This part holds an upright gearmotor in a small robot's chassis; both it and the motor go in from above, without tools. Take the wheel axle at the gearbox's outer face as datum. The gearbox is 20 mm wide and 13.7 mm deep, with a round foot of 10 mm radius about the axle and a flat top 26.5 mm above it. From 15 mm above the axle the motor stands out from its inboard face, and from 15.7 mm up two loops for the motor's cap reach 12.4 mm to each side, 10.7 to 13.7 mm inboard. The chassis offers a pocket 25.9 mm wide, a deck 10 mm below the axle, and two vertical grooves 1.8 mm wide, 4 mm inboard, that reach 14.1 mm to each side and 18 mm below the axle. A battery box wall stands 15.8 mm inboard; a notch in it, at least 8.8 mm wide, ends under a roof 1.5 mm below the axle. The row of cross holes in the chassis's skirt, 14.4 mm below the axle, goes on through this part's front: one of 3.2 mm under the axle and one of 2.3 mm at 5 mm to each side. The wheel brings 2 N upward, 9 mm outboard, 2 N sideways at the floor, 35 mm down, and 0.2 N m of drive torque. We need 20,000 a year.

Everything has to snap, so one ABS moulding carries both sets of snaps. Rails run down the chassis grooves until shoulders stand on the deck. A tongue in the back wall then clicks under the battery box's roof with a 0.8 mm barb, and 0.25 mm of room there ensures that it engages.

The barb also carries the robot's weight, 25 mm from the wheel, so the tilting moment is 2 × 35 + 2 × 25 = 120 N mm. Two wedges on the back meet the box wall 17.5 mm above the foot of the rails, so each end takes at most 7 N.

The gearbox sits in a round cradle between a back wall and an outer lip. Two arms, 7 mm wide and about 1.9 mm thick, hook 1.6 mm over its top. Over 14.4 mm of free length that strains them by 1.5 × 1.9 × 1.6/14.4² = 2.2%, acceptable for occasional fitting. Windows under the hooks let the mould form them without slides.

The part in build123d (millimetres):

```python
"""Motor clip."""

from functools import cache
from math import radians, tan
from build123d import *

DRAFT = 1.0
FINE_DRAFT = 0.6
SHUT_DRAFT = 3.0  # where one half of a mould shuts on the other
SIDES = (-1, 1)  # right, left
DECK, DECK_UNDER, SKIRT_LOW, SKIRT_WALL = 25.0, 23.0, 17.0, 3.0
SMALL_HOLE = 2.3
LARGE_HOLE = 3.2
SKIRT_HOLE_Z, SKIRT_HOLE_PITCH = 20.6, 5.0
BAY_ROOF = 33.5
BAY_NARROW = 46.2
AXLE_Z = 35.0
GEARBOX_FACE = 62.0
CASE_R = 10.0
CASE_TOP = 26.5
CASE_DEPTH = 13.7
PAD = 0.3
CLIP_HALF, CLIP_BACK, CLIP_FRONT, CLIP_WALL_TOP, CLIP_TOP = 12.65, -15.6, 1.7, 15.6, 29.5
CLIP_PLAY, CLIP_ARM, ARM_ROUND, CLIP_FINGER, HOOK_TIP, CLIP_RAIL = 0.15, (-8.0, -1.0), 1.2, 2.4, 8.4, (-4.9, -3.1)
HOOK_LEAN = 2.5  # of the windows under the hooks toward the middle; more would cut into the cross holes
RAIL_X = 14.0
TONGUE_HALF, TONGUE_BARB, BARB_HALF, CLIP_BACK_TOP, CLIP_LIP_TOP, CLIP_LEAD = 4.0, 0.8, 3.9, 12.0, 7.0, (0.8, 2.0)
WEDGE_X, WEDGE_TOP, SEAT_RIB_X, SNAP_ROOM = (6.0, 10.0), 34.5, (7.0, 8.5), 0.25  # the room lies between the tongue's barb and the bay's roof


def outline(points, radius=0):
    clockwise = sum(a[0] * b[1] - a[1] * b[0] for a, b in zip(points, points[1:] + points[:1])) < 0
    with BuildSketch() as sketch:
        Polygon(*(points[::-1] if clockwise else points), align=None)
        if radius:
            fillet(sketch.vertices(), radius)
    return sketch.sketch


def rect(x0, x1, y0, y1, radius=0):
    return outline([(x0, y0), (x1, y0), (x1, y1), (x0, y1)], radius)


def discs(radius, places=((0, 0),)):
    with BuildSketch() as sketch:
        with Locations(*places):
            Circle(radius)
    return sketch.sketch


def prism(sketch, z0, z1):
    return Part([Solid.extrude(Pos(0, 0, z0) * face, (0, 0, z1 - z0)) for face in sketch.faces()])


def drafted(sketch, z0, z1, draft=DRAFT):
    """The sketch at z0, narrowing toward z1."""
    solids = [Solid.extrude(face, (0, 0, abs(z1 - z0))) for face in sketch.faces()]
    solids = [solid.draft(solid.faces() - solid.faces().filter_by(Plane.XY), Plane.XY, draft) for solid in solids]
    return Part([Pos(0, 0, z0) * (solid if z1 > z0 else solid.mirror(Plane.XY)) for solid in solids])


def across_y(sketch, y0, y1):
    """A sketch of x and z, from y0 to y1."""
    return Part([Solid.extrude(Plane.XZ.offset(-y0) * face, (0, y1 - y0, 0)) for face in sketch.faces()])


def across_x(sketch, x0, x1):
    """A sketch of y and z, from x0 to x1."""
    return Part([Solid.extrude(Plane.YZ.offset(x0) * face, (x1 - x0, 0, 0)) for face in sketch.faces()])


@cache
def skirt_notch(d, way, height=5.5):
    """Half of a cross hole in the skirt, x outward from its face: open downward outside (way -1), or upward inside (way 1)."""
    reach, flare, middle = height * way, height / 27.5, -SKIRT_WALL / 2
    with BuildSketch() as arch:
        with BuildLine():
            ThreePointArc((-d / 2, 0), (0, -way * d / 2), (d / 2, 0))
            Polyline((d / 2, 0), (d / 2 + flare, reach), (-d / 2 - flare, reach), (-d / 2, 0))
        make_face()
    back, lean = -SKIRT_WALL - 0.2 if way > 0 else 0.15, 12 * tan(radians(SHUT_DRAFT))
    slope = outline([(back + lean, -12), (middle + way * 0.05 - lean, -12), (middle + way * 0.05 + lean, 12), (back - lean, 12)])
    return Pos(0, 0, SKIRT_HOLE_Z) * (across_x(arch.sketch, -5, 2) & across_y(slope, -3, 3))


CLIP_PARTING, CLIP_LOW = DECK - AXLE_Z, SKIRT_LOW - AXLE_Z
SEAT_HALF, SEAT_Y = CASE_R + CLIP_PLAY, (-CASE_DEPTH - CLIP_PLAY, 0.1)
ARM_INSIDE, HOOK_WINDOW = (SEAT_HALF + 0.7, SEAT_HALF + 0.2), (CLIP_ARM[0] - 0.05, CLIP_ARM[1] + 0.05)  # x at the foot and at the hook; y at the hook
HOOK_UNDER, TONGUE_CATCH = CASE_TOP + 0.05, BAY_ROOF - AXLE_Z - SNAP_ROOM


def hook_lean(z, angle=SHUT_DRAFT):
    """How far a side of the window under a hook has leaned out at z."""
    return (HOOK_UNDER - z) * tan(radians(angle))


def hook_shafts():
    """The windows under the hooks, which also form the arms' inner faces and the ends of the lip's. Their free sides lean, and widen them down to the lip and the cradle."""
    back, front, tip = *HOOK_WINDOW, HOOK_TIP - 0.05
    lip_z, cradle_z, fine = CLIP_LIP_TOP - CLIP_LEAD[1], -7.5, tan(radians(FINE_DRAFT))
    lip, cradle = front + hook_lean(lip_z), tip - hook_lean(cradle_z, HOOK_LEAN)
    section = outline([(cradle, cradle_z), (cradle - (cradle_z - CLIP_LOW) * fine, CLIP_LOW), (ARM_INSIDE[0], CLIP_LOW), (ARM_INSIDE[1], HOOK_UNDER), (tip, HOOK_UNDER)])
    side = outline([(lip, lip_z), (lip + (lip_z - CLIP_LOW) * fine, CLIP_LOW), (back - hook_lean(CLIP_LOW), CLIP_LOW), (back, HOOK_UNDER), (front, HOOK_UNDER)])
    corner = Pos(tip, front) * Rot(0, 0, 45) * across_x(outline([(0, HOOK_UNDER), (hook_lean(cradle_z, HOOK_LEAN), cradle_z), (hook_lean(cradle_z, HOOK_LEAN) + 0.2, CLIP_LOW), (5, CLIP_LOW), (5, HOOK_UNDER)]), -5, 5)
    shaft = (across_y(section, -15, 5) & across_x(side, 0, 20)) - corner
    return [shaft, shaft.mirror(Plane.YZ)]


def arm_webs():
    """Slender wedges on the arms' edges, which widen their inner faces toward the root as the windows under the hooks widen."""
    inside = lambda z: ARM_INSIDE[1] + (ARM_INSIDE[0] - ARM_INSIDE[1]) * (HOOK_UNDER - z) / (HOOK_UNDER - CLIP_LOW)
    webs = []
    for y, way, root in zip(HOOK_WINDOW, SIDES, (CLIP_WALL_TOP - 4, CLIP_LIP_TOP - 0.5)):
        foot = outline([(inside(root), y + way * hook_lean(root)), (CLIP_HALF - 0.4, y), (inside(root), y - way)])
        webs.append(Solid.make_loft([Pos(0, 0, root) * foot.wire(), Vertex(inside(HOOK_UNDER), y, HOOK_UNDER)], ruled=True))
    return webs + [web.mirror(Plane.YZ) for web in webs]


def clip_underside():
    """The coring under the cradle; beside the cross holes it reaches further into the front wall."""
    wall, beside = CLIP_FRONT - SKIRT_WALL, SKIRT_HOLE_PITCH + 0.8
    plan = rect(-SEAT_HALF - 0.6, SEAT_HALF + 0.6, SEAT_Y[0], wall) + [rect(side * beside, side * CASE_R, wall - 1, wall + 0.9) for side in SIDES]
    return drafted(plan, CLIP_LOW, CLIP_PARTING + 4, FINE_DRAFT) - across_y(discs(CASE_R + 1.8), -20, 5)


def tongue_slots():
    """The top of the back wall, and the slots that free the tongue in it from the wall and from the cradle."""
    root, low = CLIP_LOW + 3, CLIP_PARTING - 3
    half = [(TONGUE_HALF - 0.2, 3), (TONGUE_HALF, CLIP_PARTING), (TONGUE_HALF + 0.3, root), (TONGUE_HALF + 1.1, root), (TONGUE_HALF + 1.4, CLIP_PARTING),
            (TONGUE_HALF + 1.7, CLIP_BACK_TOP), (SEAT_HALF, CLIP_BACK_TOP), (SEAT_HALF + 0.1, 20)]
    slots = across_y(outline(half + [(-x, z) for x, z in reversed(half)]), -20, 0)
    slots &= across_x(outline([(CLIP_BACK, root), (SEAT_Y[0] + 0.1, root), (SEAT_Y[0] + 0.4, CLIP_PARTING), (SEAT_Y[0] + 0.3, 20), (CLIP_BACK - 3, 20)]), -15, 15)
    gap = drafted(rect(-TONGUE_HALF - 2, TONGUE_HALF + 2, -20, SEAT_Y[0] + 2.3), 3, low, SHUT_DRAFT)
    return slots + (gap & drafted(rect(-TONGUE_HALF - 1.5, TONGUE_HALF + 1.5, -CASE_DEPTH - PAD - 0.1, 0), 3, low, FINE_DRAFT))


def back_band(x0, x1, top):
    """The room between the leaning sides of a wedge or of the tongue's barb, which is x0 to x1 wide at the shoulders."""
    return drafted(rect(x0, x1, CLIP_BACK - 3, CLIP_BACK + 1), CLIP_PARTING, top, SHUT_DRAFT)


def clip_wedges():
    """Two pads on the clip's back that seat on the bay's drafted wall, and take the wheel's tilting moment with the foot of the rails."""
    wall = lambda z: BAY_NARROW - (z - DECK_UNDER) * tan(radians(DRAFT)) - GEARBOX_FACE
    top = WEDGE_TOP - AXLE_Z
    section = outline([(CLIP_BACK + 0.5, CLIP_PARTING), (wall(DECK), CLIP_PARTING), (wall(WEDGE_TOP), top), (CLIP_BACK + 0.5, top + 0.8)])
    return [across_x(section, -15, 15) & back_band(*[side * x for x in WEDGE_X], top + 1) for side in SIDES]


def clip_lead_ins():
    """Slopes on the back wall, the tongue and the outer lip that guide the gear case into its seat."""
    reach, drop = CLIP_LEAD
    slope = lambda y, way, top, half: across_x(outline([(y + way * reach, top), (y - way * reach, top), (y - way * reach, top - 2 * drop)]), -half, half)
    return [slope(SEAT_Y[0] - 0.1, -1, CLIP_BACK_TOP, SEAT_HALF), slope(SEAT_Y[0] - 0.1, -1, 3, TONGUE_HALF), slope(SEAT_Y[1] + 0.1, 1, CLIP_LIP_TOP, SEAT_HALF)]


def clip_holes(way):
    return [Pos(step * SKIRT_HOLE_PITCH, CLIP_FRONT, -AXLE_Z) * Rot(0, 0, 90) * skirt_notch(d, way, 11.5) for step, d in ((-1, SMALL_HOLE), (0, LARGE_HOLE), (1, SMALL_HOLE))]


plan = rect(-CLIP_HALF, CLIP_HALF, CLIP_BACK, CLIP_FRONT, 0.6)
top = CLIP_WALL_TOP
with BuildPart() as clip:
    add(drafted(plan, CLIP_PARTING, CLIP_TOP, FINE_DRAFT))
    add(drafted(plan, CLIP_PARTING, CLIP_LOW, FINE_DRAFT))
    # Side view: inner wall, slot, arm and outer lip
    arm0, arm1 = CLIP_ARM
    add(across_x(outline([(-20, 32), (-20, top), (arm0 - 1.5, top), (arm0 - 1.4, top - 3.5), (arm0 - 0.2, top - 3.5), (arm0, CLIP_TOP), (arm0, 32)]), -20, 20), mode=Mode.SUBTRACT)
    add(across_x(outline([(5, 32), (arm1, 32), (arm1, CLIP_TOP), (arm1 + 0.3, CLIP_LIP_TOP), (5, CLIP_LIP_TOP)]), -20, 20), mode=Mode.SUBTRACT)
    # Seat of the gear case
    flare = HOOK_UNDER * tan(radians(FINE_DRAFT))
    seat = discs(CASE_R + 0.02) + outline([(-CASE_R - 0.02, 0), (CASE_R + 0.02, 0), (CASE_R + flare, HOOK_UNDER), (-CASE_R - flare, HOOK_UNDER)])
    add(across_y(seat, -20, 5) & drafted(rect(-15, 15, SEAT_Y[0] - flare, SEAT_Y[1] + flare), HOOK_UNDER, -CASE_R - 1, FINE_DRAFT), mode=Mode.SUBTRACT)
    add(across_y(discs(7.5) + outline([(-7.5, 0), (7.5, 0), (7.8, 9), (-7.8, 9)]), -1, 5), mode=Mode.SUBTRACT)
    add(clip_underside(), mode=Mode.SUBTRACT)
    add(hook_shafts(), mode=Mode.SUBTRACT)
    add(arm_webs())
    # Hooks, each with two fingers and a lead-in
    add(across_y(outline([(-HOOK_TIP, 26), (HOOK_TIP, 26), (HOOK_TIP, HOOK_UNDER + 0.6), (SEAT_HALF + 0.4, CLIP_TOP), (SEAT_HALF + 0.4, 32), (-SEAT_HALF - 0.4, 32),
                          (-SEAT_HALF - 0.4, CLIP_TOP), (-HOOK_TIP, HOOK_UNDER + 0.6)]), -20, 5), mode=Mode.SUBTRACT)
    add(prism(rect(-SEAT_HALF - 0.2, SEAT_HALF + 0.2, arm0 + CLIP_FINGER, arm1 - CLIP_FINGER), HOOK_UNDER, CLIP_TOP), mode=Mode.SUBTRACT)
    with Locations(Location(), Rot(0, 0, 180)):
        corner = CLIP_HALF - 0.4 - ARM_ROUND
        add(across_y(rect(corner, 15, CLIP_TOP - ARM_ROUND, 32) - discs(ARM_ROUND + 0.01, [(corner, CLIP_TOP - ARM_ROUND)]), -20, 20), mode=Mode.SUBTRACT)
    # Back wall, with two ribs that hold the gear case against the lip, and the tongue that snaps under the bay's roof
    add(tongue_slots(), mode=Mode.SUBTRACT)
    add([prism(rect(*[side * x for x in SEAT_RIB_X], SEAT_Y[0] - 0.3, -CASE_DEPTH), -CASE_R + 2.5, CLIP_BACK_TOP - 1) for side in SIDES])
    add(clip_lead_ins(), mode=Mode.SUBTRACT)
    add(clip_wedges())
    barb_tip = BAY_NARROW - GEARBOX_FACE - 0.2 - TONGUE_BARB
    add(across_x(outline([(CLIP_BACK + 0.5, CLIP_PARTING), (CLIP_BACK, CLIP_PARTING), (CLIP_BACK - 0.1, TONGUE_CATCH - 3.5), (barb_tip, TONGUE_CATCH - 0.5), (barb_tip, TONGUE_CATCH),
                          (CLIP_BACK + 0.5, TONGUE_CATCH)]), -TONGUE_HALF, TONGUE_HALF) & back_band(-BARB_HALF, BARB_HALF, TONGUE_CATCH))
    # Shoulders that stand on the deck, and rails that run in its grooves
    for side in SIDES:
        shoulder = outline([(side * (CLIP_HALF - 1), CLIP_PARTING), (side * RAIL_X, CLIP_PARTING), (side * (RAIL_X - 0.15), -3), (side * (CLIP_HALF - 1), 3)])
        add(across_y(shoulder, -10, 5) & drafted(rect(-20, 20, CLIP_RAIL[0], CLIP_FRONT - 1), CLIP_PARTING, 5, FINE_DRAFT))
        add(drafted(rect(side * (CLIP_HALF - 1), side * RAIL_X, *CLIP_RAIL), CLIP_PARTING, CLIP_LOW, FINE_DRAFT))
    for way in SIDES:
        add(clip_holes(way), mode=Mode.SUBTRACT)

result = clip.part
```
